- Rear half of a toy robot's shoulder armour and upper arm. With its front half it grips the shoulder peg and carries the forearm.
- Datum: shoulder axis in the robot's middle; x outward, y up; the halves meet at z = 0.
- Shoulder peg: 10 mm square from x = 46.8 to 55, with a 16 mm flange from x = 48.4 to 50.6. The torso's face ends at x = 46.6.
- Forearm: its axis passes (68.5, −25.5), leaning out 14° downward. It offers a 21.4 mm bore and, 8.5 mm down that axis, a 1.9 mm rib with a 16.5 mm hole. A 14 × 1.5 mm O-ring runs in that hole. The forearm turns ±45° against stops.
- Cap on top: two 2.85 mm pegs on the joint plane, at x = 68 and 77, reaching down to y = 10.5 and 6.8.
- Front half: two 5 mm bosses, at (61.5, 3) and (79, −6), reach 1.2 mm past the joint plane into this half. They take 2.6 × 8 mm thread-forming screws with 4.9 mm heads.
- Loads: 2.2 N m sideways at the shoulder, 1 N m of twist at the elbow.
- 100,000 a year; dropped often.

Everything that this part holds lies on the joint plane, so half of each seat is moulded into it. Closing the two halves traps the peg; the cap is then cemented in from above, and the forearm closes round the elbow.

It is an ABS injection moulding with 1.5 mm walls, thinned to 0.9 mm where the panel and the hem are sunk 0.6 mm into its outside. The peg's square passes the inner wall and ends in a 1.1 mm rib that runs from wall to wall. Between them, about 6.6 mm apart, 2.2 N m becomes some 330 N. Over the rib's 1.1 × 10 mm edge, shared with the front half, that is 30 MPa: bearable for ABS, but not generous.

At the elbow the half ends in half a peg. A 14 mm neck takes the O-ring, and a 21 mm flange, 2.5 mm thick, overlaps the forearm's rib by 2.2 mm all round. A lug standing 2.5 mm proud meets the stops.

Half-round grooves, 3.1 mm across, receive the cap's pegs. The two screw heads sink into wells on this side, out of sight from the front.

CAD program (CadQuery, mm):

```python
"""Left shoulder rear.

Drawn with x outward and mirrored at the end: in the result outward is -x, y is up and +z points to the robot's rear.
"""

import math
import cadquery as cq

WALL = 1.5  # shells of head, torso and limbs
DRAFT = 2.5  # outer walls at the parting, degrees
RIB, RIB_DRAFT = 1.1, 0.6
CONE = 0.04  # slope of a peg's shoulders, which is their draft
PLAY = 0.2  # between moulded pieces that move
ELBOW = (68.5, -25.5, 0)
ELBOW_TILT = 14
CLEAR, BOSS, WELL, TUBE = 2.8, 5.2, 5.3, 7.5
SPIGOT, SEAT = 1.2, 2.8  # the boss enters its mate so far; the head bears so far from the parting
SHOULDER_DRUM = 11
SWIVEL_RIB = 1.9
FLANGE = 2.5
STEM_WALL = 2.4
LUG = 6
ELBOW_SWIVEL = (10.5, 14, -8.5)
PEG_SQUARE = 10
ARM_X = 46.9
PEG_END = 55
ARMOUR = [(ARM_X, [(-16.2, 0), (-15.7, 19), (-8.5, 21.6), (6.4, 20.4), (14, 13.5), (16.4, 0)]),
          (62, [(-16.4, 0), (-15.9, 18), (-8.5, 20.6), (5, 19.2), (12, 12.5), (14.4, 0)]),
          (77, [(-16.7, 0), (-16.3, 15), (-8.5, 17.4), (1.6, 16.1), (7.6, 11), (9.8, 0)]),
          (91, [(-16.9, 0), (-16.7, 7.5), (-10, 9.3), (-4.4, 8.8), (-0.4, 5.8), (1, 0)])]
ARMOUR_FACETS = [((ARM_X, -6, 0), (-1, 0.2, 0.05)), ((81, -17.4, 0), (0.76, -0.65, 0.05)), ((91, -4.4, 0), (0.87, 0.5, 0.05))]
ARMOUR_PANEL, ARMOUR_HEM = [(55, 8), (55, -4), (77.4, -8.3), (83.7, -1), (70, 6)], [(53.2, -12), (50.6, -14.6), (77, -14.6), (75.5, -12.2)]
ARMOUR_LUG, ARMOUR_SLOT = [(49, 9), (49.6, 13.7), (53, 13.7), (53, 9)], (3, 13.4, 5.5, 1)  # the slot under the tip: from, to, half width, depth
ARMOUR_TIP = [(75.5, -14.6), (79.6, -18.6), (84, -13.4), (80, -10.5)]
CAP_PEGS = [(68, 10.5), (77, 6.8)]
SHOULDER_SCREWS = [(61.5, 3), (79, -6)]


def normals(points):
    """The inward normal of each side of a closed outline."""
    sides = list(zip(points, [*points[1:], points[0]]))
    way = math.copysign(1, sum(a[0] * b[1] - b[0] * a[1] for a, b in sides))
    return [(way * (a[1] - b[1]) / math.dist(a, b), way * (b[0] - a[0]) / math.dist(a, b)) for a, b in sides]


def inset(points, gap):
    """A closed outline with its sides moved inward, all by one gap or each by its own."""
    ways, gaps, out = normals(points), gap if isinstance(gap, list) else [gap] * len(points), []
    for i, (u, v) in enumerate(points):
        here, before = cq.Vector(*ways[i]), cq.Vector(*ways[i - 1])
        mean, skew = (here + before) * 0.5, (here - before) * 0.5
        move = mean * ((gaps[i] + gaps[i - 1]) / 2 / mean.dot(mean)) + skew * ((gaps[i] - gaps[i - 1]) / 2 / (skew.dot(skew) + 0.02))
        out.append((u + move.x, v + move.y))
    return out


def outline(points, rise):
    """A closed wire: straight up to the third point, then curved through the others. rise: the way in which the curve leaves the last point."""
    run = points[2:]
    start = (run[1] * 4 - run[0] * 3 - run[2]) * 0.5
    end = rise * (-(run[-1] - run[-2]).Length)
    return cq.Wire.assembleEdges([
        cq.Edge.makeLine(points[0], points[1]),
        cq.Edge.makeLine(points[1], points[2]),
        cq.Edge.makeSpline(run, tangents=[start, end], parameters=[float(i) for i in range(len(run))], scale=False),
        cq.Edge.makeLine(points[-1], points[0]),
    ])


def hull(rows, wall=0.0):
    """A loft through rows of (place, outline) along x. The outlines stand on the parting and the ends take draft.
    With wall it is the room inside and runs on past the parting."""
    places, shapes = [h for h, _ in rows], [list(p) for _, p in rows]
    slope, last = math.tan(math.radians(DRAFT)), len(rows) - 1
    if wall:
        for k, (_, points) in enumerate(rows):
            (h0, p0), (h1, p1), count = rows[max(k - 1, 0)], rows[min(k + 1, last)], len(points)
            drift = [sum(n[c] * (p1[j][c] - p0[j][c]) for c in (0, 1) for j in (i, (i + 1) % count)) / 2 / (h1 - h0) for i, n in enumerate(normals(points))]
            gaps = [wall * math.hypot(1, d) for d in drift]
            shapes[k] = inset(points, [*gaps[:-1], 0])
            for i in (0, -1):
                shapes[k][i] = (shapes[k][i][0], -1.0)
        for k, near, inward in ((0, 1, 1), (last, last - 1, -1)):
            share = wall / abs(places[near] - places[k])
            shapes[k] = [(a[0] + (b[0] - a[0]) * share, a[1] + (b[1] - a[1]) * share) for a, b in zip(shapes[k], shapes[near])]
            places[k] += inward * wall
    wires = []
    for k, (h, points) in enumerate(zip(places, shapes)):
        tilt = slope * ((k == 0) - (k == last))
        wires.append(outline([cq.Vector(h + tilt * v, u, v) for u, v in points], cq.Vector(tilt, -slope, 1)))
    return cq.Workplane(obj=cq.Solid.makeLoft(wires, False))


def trim(body, wall, *facets):
    """The body less all that lies beyond each facet (a point, the outward normal), which wall moves inward."""
    for point, normal in facets:
        origin = cq.Vector(*point) - cq.Vector(*normal).normalized() * wall
        body = body.cut(cq.Workplane(cq.Plane(origin=origin, normal=normal)).rect(300, 300).extrude(150))
    return body


def pad(points, z0, z1, draft=1.0, at=None):
    """A prism that narrows toward +z by draft (widens, if negative), with its outline true at z = at."""
    at = z0 if at is None else at
    wires = []
    for z in (z0, z1):
        ring = inset(points, (z - at) * math.tan(math.radians(draft)))
        wires.append(cq.Wire.makePolygon([cq.Vector(u, v, z) for u, v in ring], close=True))
    return cq.Workplane(obj=cq.Solid.makeLoft(wires, True))


def box(x0, x1, y0, y1):
    """The outline of a rectangle."""
    return [(x0, y0), (x1, y0), (x1, y1), (x0, y1)]


def rib(x0, x1, y0, y1):
    """A rib that stands from a shell's wall toward the parting."""
    return pad(box(x0, x1, y0, y1), -3, 42, -RIB_DRAFT, 0)


def post(x, y, d, z0, z1, draft):
    """A round post of diameter d at z0 that widens toward z1 by draft."""
    height = abs(z1 - z0)
    end = d / 2 + height * math.tan(math.radians(draft))
    way = cq.Vector(0, 0, math.copysign(1, z1 - z0))
    return cq.Workplane(obj=cq.Solid.makeCone(d / 2, end, height, cq.Vector(x, y, z0), way))


def turned(profile, axis, half=False):
    """A body of revolution from a profile of (radius, place along the axis); half: only what lies above the parting."""
    points = [(h, r) if axis == "x" else (-r, h) for r, h in profile]
    end = (1, 0, 0) if axis == "x" else (0, 1, 0)
    return cq.Workplane("XY").polyline(points).close().revolve(180 if half else 360, (0, 0, 0), end)


def placed(body, point, angle):
    """The body turned about z and moved to a point."""
    return body.rotate((0, 0, 0), (0, 0, 1), angle).translate(point)


def swivel_peg(swivel, way):
    """The end of a peg along y: a neck for the O-ring, a flange, and a lug toward +x. way: the side of the rib on which the flange lies."""
    r, bore, level = swivel
    near, far, end = (level + way * h for h in (-SWIVEL_RIB / 2, SWIVEL_RIB / 2 + PLAY, SWIVEL_RIB / 2 + PLAY + FLANGE))
    cone = way * (r - bore / 2) * CONE
    peg = turned([(0, near - 1.5 * way), (r, near - 1.5 * way), (r, near - cone), (bore / 2, near - 0.03 * way), (bore / 2, far), (r, far + cone), (r, end), (0, end + way * r * CONE)], "y", True)
    return peg.union(pad(box(r - 1.3, r + 2.5, far + cone, end), 0, LUG / 2, 0))


def armour(wall=0.0):
    return trim(hull(ARMOUR, wall), wall, *ARMOUR_FACETS)


def shoulder_skin():
    r, _, level = ELBOW_SWIVEL
    floor = armour(0.6)
    upper_arm = turned([(0, 16), (r + 1.6, 16), (r, 3), (r, level + SWIVEL_RIB), (0, level + SWIVEL_RIB)], "y", True)
    return (
        armour()
        .cut(pad(ARMOUR_PANEL, 2, 45, -3, 19).cut(floor))
        .cut(pad(ARMOUR_HEM, 2, 45, -3, 18).cut(floor) if False else pad(ARMOUR_HEM, 14, 45, -3, 18).cut(floor))
        .union(pad(ARMOUR_TIP, 0, 14.6, 3, 8))
        .union(pad(ARMOUR_LUG, 0, 6.5, 4))
        .union(turned([(0, ARM_X - 0.2), (SHOULDER_DRUM - 1, ARM_X + 0.2), (SHOULDER_DRUM - 1, ARM_X + 4.5), (0, ARM_X + 4.5)], "x", True))
        .union(placed(upper_arm, ELBOW, ELBOW_TILT))
        .union(placed(swivel_peg(ELBOW_SWIVEL, -1), ELBOW, ELBOW_TILT))
    )


def shoulder_hollow():
    r, bore, level = ELBOW_SWIVEL
    step, drum = level + SWIVEL_RIB / 2 + STEM_WALL, SHOULDER_DRUM - 1 - WALL
    (point, (a, b, _)), (start, end, half, depth) = ARMOUR_FACETS[1], ARMOUR_SLOT
    angle = math.degrees(math.atan2(b, a))
    upper_arm = turned([(0, 17), (r - 0.2, 17), (r - WALL, 3), (r - WALL, step + 0.3), (bore / 2 - STEM_WALL, step), (bore / 2 - STEM_WALL, level - 5), (0, level - 5)], "y")
    hollow = (
        armour(WALL)
        .cut(placed(rib(-depth - 1.2, 0, start - 1.2, end + 3), point, angle))
        .union(placed(pad(box(-depth, 3, start, end), -1, half, 1, 0), point, angle))  # the core forms the slot from outside the wall
        .union(turned([(0, ARM_X + WALL - 0.2), (drum, ARM_X + WALL - 0.2 + drum * CONE), (drum, ARM_X + 6), (0, ARM_X + 6)], "x"))
        .union(placed(upper_arm, ELBOW, ELBOW_TILT))
        .cut(rib(PEG_END - 0.2 - RIB, PEG_END - 0.2, -18, 18))  # holds the peg's end, and runs from wall to wall
        .union(pad(box(ARM_X - 1, PEG_END + 1, -PEG_SQUARE / 2 - 0.05, PEG_SQUARE / 2 + 0.05), -1, PEG_SQUARE / 2 + 0.05, RIB_DRAFT, PEG_SQUARE / 2))
    )
    for x, y in CAP_PEGS:
        hollow = hollow.union(cq.Workplane("XZ", origin=(x, y - 1, 0)).circle(1.55).extrude(-7))
    return hollow


skin, hollow = shoulder_skin(), shoulder_hollow()

# wells for the screws' heads, and tubes that take the bosses of the other half
for x, y in SHOULDER_SCREWS:
    skin = skin.cut(post(x, y, WELL, SEAT, 45, 0.8))
    hollow = hollow.cut(post(x, y, TUBE, -3, 45, RIB_DRAFT))
for x, y in SHOULDER_SCREWS:
    hollow = hollow.union(post(x, y, BOSS, SPIGOT, -2, 3))
    hollow = hollow.union(cq.Workplane("XY", origin=(x, y, -2)).circle(CLEAR / 2).extrude(SEAT + 2.5))

result = skin.cut(hollow).mirror("YZ")
```
